- Ends a pinion shaft's quarter turn in both directions against two fixed screws.
- Datum: shaft axis, with z = 0 at 5.5 mm below the screws' centreline. The shut position is shown.
- Shaft: a 24.9 mm square, its corners turned to 32 mm diameter, from z = -13 to -3.5, then round, 23.9 mm, up to z = 11.
- Screws: M8 with flat ends, parallel to y at x = 17 (shut) and x = -17 (open, 90 degrees anticlockwise). Both tips are at y = -10, adjustable by 5 degrees of turn.
- Room: a round pocket, 46 mm across, with its roof at z = 12. A 1 mm washer lies on the cam. Below z = -13 the shaft has a shoulder.
- Load: 251 N m of air torque, so 14.8 kN at a screw.
- Duty: every stroke of an automatic valve.
- 2,000 a year.

The screws push with 14.8 kN at 17 mm radius, so the cam needs both a torque drive and a bearing for side force. It separates them by height.

The lower 13 mm is a closed collar, 45 mm across, with a 25 mm square socket 10 mm deep. The socket's corners have R 2.5 and reach 16.6 mm from the axis, which leaves 5.9 mm of unbroken ring. Above it a round 24 mm bore sits on the shaft and takes the side force.

The lobe stands on the collar, 11 mm high, level with the screws. Two flats at 90 degrees, each 10 mm from the axis, meet the tips. Elsewhere the lobe is cut back to 16 mm radius so that it passes the screws. A square at this level would break through that hub.

It is turned from 42CrMo4 bar, reamed, and milled for lobe and socket. Hardening and tempering keep the flats from being hammered in by every stroke.

The model, in OpenSCAD:

```openscad
// Stop cam. The lobe stands on z = 0; its collar passes under the stop screws.

$fn = 96;

CAM_T = 11;
CAM_R = 22.5;
CAM_HUB = 16;
CAM_FACE = 10;
CAM_SQUARE = 25;
// the square drives a full collar under the lobe, and a round seat bears the stops' side force
CAM_COLLAR = 13;
CAM_SOCKET = 10;
CAM_BORE = 24;

eps = 0.01;

module ring(inner, outer, start, end) {
    translate([0, 0, start])
        difference() {
            cylinder(d = outer, h = end - start);
            translate([0, 0, -eps])
                cylinder(d = inner, h = end - start + 2 * eps);
        }
}

// Lobe faces and hub, with the inner corners between them rounded;
// the lobe's outer arc is the skin of the ring.
module cam_plan() {
    offset(r = -2.8) offset(delta = 2.8)
        union() {
            translate([-CAM_FACE, -CAM_FACE])
                square(50);
            circle(CAM_HUB);
        }
}

module rounded_square(size, radius) {
    offset(r = radius)
        square(size - 2 * radius, center = true);
}

module cam() {
    difference() {
        ring(CAM_BORE, 2 * CAM_R, -CAM_COLLAR, CAM_T);

        // clearance around the lobe
        linear_extrude(height = CAM_T + eps)
            difference() {
                circle(CAM_R + 1);
                cam_plan();
            }

        // square socket
        translate([0, 0, -CAM_COLLAR - eps])
            linear_extrude(height = CAM_SOCKET + eps)
                rounded_square(CAM_SQUARE, 2.5);
    }
}

cam();
```
